Two servos with crossing axes form the ankle or hip of a walking robot. This part joins their long ends; a separate plate joins the other ends. The origin is where the axes cross, z toward the long ends, mm.

Servo A turns about x. Its case is ±9.8 in y and ends at z 28. Bracket seats at x ±10.8 have screw holes at y ±7.5, z 25.4.

Servo B turns about y and is centred at y −26.2, also ending at z 28. Use its seat at y −37.0, facing −y, with holes at x ±7.5, z 25.4. On both cases the seats begin at z 22.6; below that the case is thicker. The seats' edges at z 28 are bevelled 0.5, which makes room for a bend's inner radius.

The other plate's screws are at z −5.2. Either servo can stall at 0.64 N m.

As A turns through ±55°, everything must stay within 48.3 of its axis, where screw heads pass above. Four per robot, 800 a year.

The cap has to reach seats that face three ways while staying under a tight sweep. A folded plate of 1.2 mm aluminium 5052, laser cut, does it with screws only. The six screw holes end 0.9 mm from the bends, so near that folding would pull them oval: they are cut at 1.6 mm and drilled to 2.2 after folding.

The plate lies 0.6 mm above the cases, so scatter in their length does not fight the screws. At the front one tab folds down onto servo B; at the rear two ears on each side fold onto servo A. All end at z 22.8, just above the thicker part of the cases. A 6.6 mm gap separates the ears of each side.

The front corner decides the clearance. At y −38.2 and z 29.8 a sharp corner would reach 48.4 mm from the axis and hit the screw heads. The bend's 2.4 mm outer radius brings it to 47.5, which passes with 0.8 mm.

A stall becomes a push and pull between the two plates: 0.64 / 0.0306 = 21 N. Beside the 7 mm windows the plate still has 12.2 x 1.2 mm of section, so the pull alone is under 2 MPa. But servo A's screws and the tab's lie 3.8 mm below the middle of the plate, which bends it: 21 x 3.8 / 2.93 = 27 MPa, 29 in all.

Servo B's stall pushes the tab sideways and bends the two 6.1 mm strips beside the long window in their plane: 10.5 x 12.75 / 7.44 = 18 MPa. The 21 x 22.9 / 13.1 = 37 N along each strip adds 5. The push also acts 3.8 mm below the middle of the plate and twists it: 21 x 3.8 / 13.1 = 6.1 N lifts one strip and presses the other down, which adds at most 6.1 x 12.75 / 1.46 = 53, 76 in all. 5052-H32 yields at about 190 MPa, so both stalls pass easily.

The model, in FreeCAD:

```python
"""Block cap. Joins the far ends of the two crossed servos of a hip or an ankle."""

import FreeCAD as App
import Part
from FreeCAD import Vector

T = 1.2
BEND_R = 1.2
BEND = BEND_R + T  # from the outside corner to the start of the flat
SLOT_R = 0.6
M2_CLEAR = 2.2
SERVO_W = 19.6
SERVO_FAR = 28
FAR_SEAT = 10.8
FAR_STEP = 22.6
HOLE_X = 7.5
FAR_HOLE = 25.4
EAR_TIP = FAR_STEP + 0.2
LEAD_NOTCH = 6.6
ROLL_Y = 26.2  # from the pitch axis to the middle of the roll servo
END_GAP = 0.6
BLOCK_W = 2 * (FAR_SEAT + T - BEND)
CAP_WINDOW_W, CAP_WINDOWS = 7, [(-27.5, -2), (3, 6)]  # front and rear end of each


def level(z):
    """A placement (x, y) whose sheet lies above z."""
    return App.Placement(Vector(0, 0, z), App.Rotation())


def side(x):
    """A placement (y, z) for a sheet whose outer face lies at x."""
    return App.Placement(Vector(x - T if x > 0 else x, 0, 0), App.Rotation(Vector(1, 1, 1), 120))


def across(y):
    """A placement (x, z) for a sheet whose outer face lies at y."""
    return App.Placement(Vector(0, y if y > 0 else y + T, 0), App.Rotation(Vector(1, 0, 0), 90))


def outline(corners):
    """A face with right-angled corners. A corner is (u, v) or (u, v, radius)."""
    points = [Vector(c[0], c[1], 0) for c in corners]
    turns = []  # start, middle and end of each corner
    for i, c in enumerate(corners):
        p = points[i]
        if len(c) == 2:
            turns.append((p, p, p))
            continue
        r = c[2]
        a = p + (points[i - 1] - p).normalize() * r
        b = p + (points[(i + 1) % len(points)] - p).normalize() * r
        centre = a + b - p
        turns.append((a, centre + (p - centre).normalize() * r, b))
    edges = []
    for i, (a, middle, b) in enumerate(turns):
        edges.append(Part.LineSegment(turns[i - 1][2], a).toShape())
        if len(corners[i]) == 3:
            edges.append(Part.Arc(a, middle, b).toShape())
    return Part.Face(Part.Wire(edges))


def flipped(corners):
    return [(-c[0], *c[1:]) for c in reversed(corners)]


def symmetric(half):
    return half + flipped(half)


def panel(u0, u1, v0, v1, r=0):
    """The corners of a rectangle between four edges."""
    return [(u, v, r) if r else (u, v) for u, v in ((u0, v0), (u1, v0), (u1, v1), (u0, v1))]


def sheet(place, corners, holes=(), d=M2_CLEAR):
    """A flat sheet of thickness T with round holes of diameter d."""
    solid = outline(corners).extrude(Vector(0, 0, T))
    for u, v in holes:
        solid = solid.cut(Part.makeCylinder(d / 2, T + 2, Vector(u, v, -1)))
    return solid.transformed(place.toMatrix())


def bend(start, end, one, other):
    """A right-angle bend along the outside corner from start to end; its two walls run away toward one and other."""
    centre = start + (one + other) * BEND
    middle = (one + other).normalize() * -1
    a, b = one * -1, other * -1
    quarter = Part.Wire([
        Part.Arc(centre + a * BEND, centre + middle * BEND, centre + b * BEND).toShape(),
        Part.LineSegment(centre + b * BEND, centre + b * BEND_R).toShape(),
        Part.Arc(centre + b * BEND_R, centre + middle * BEND_R, centre + a * BEND_R).toShape(),
        Part.LineSegment(centre + a * BEND_R, centre + a * BEND).toShape(),
    ])
    return Part.Face(quarter).extrude(end - start)


X, Y, Z = Vector(1, 0, 0), Vector(0, 1, 0), Vector(0, 0, 1)
BOTH = (-1, 1)

top, front, half, rear = SERVO_FAR + END_GAP + T, -ROLL_Y - FAR_SEAT - T, BLOCK_W / 2, SERVO_W / 2

cap = sheet(level(top - T), panel(-half, half, front + BEND, rear))
for ends in CAP_WINDOWS:
    cap = cap.cut(sheet(level(top - T), panel(-CAP_WINDOW_W / 2, CAP_WINDOW_W / 2, *ends, SLOT_R)))

walls = [
    bend(Vector(-half, front, top), Vector(half, front, top), Y, Z * -1),
    sheet(
        across(front),
        symmetric([(half, EAR_TIP, 1), (half, top - BEND)]),
        [(s * HOLE_X, FAR_HOLE) for s in BOTH],
    ),
]
for s in BOTH:
    x = s * (FAR_SEAT + T)
    for k in BOTH:
        walls.append(bend(Vector(x, k * LEAD_NOTCH / 2, top), Vector(x, k * rear, top), X * -s, Z * -1))
        walls.append(sheet(
            side(x),
            [(k * LEAD_NOTCH / 2, top - BEND), (k * LEAD_NOTCH / 2, EAR_TIP, 2), (k * rear, EAR_TIP, 1), (k * rear, top - BEND)],
            [(k * HOLE_X, FAR_HOLE)],
        ))

result = cap.multiFuse(walls).removeSplitter()
Part.show(result)
```
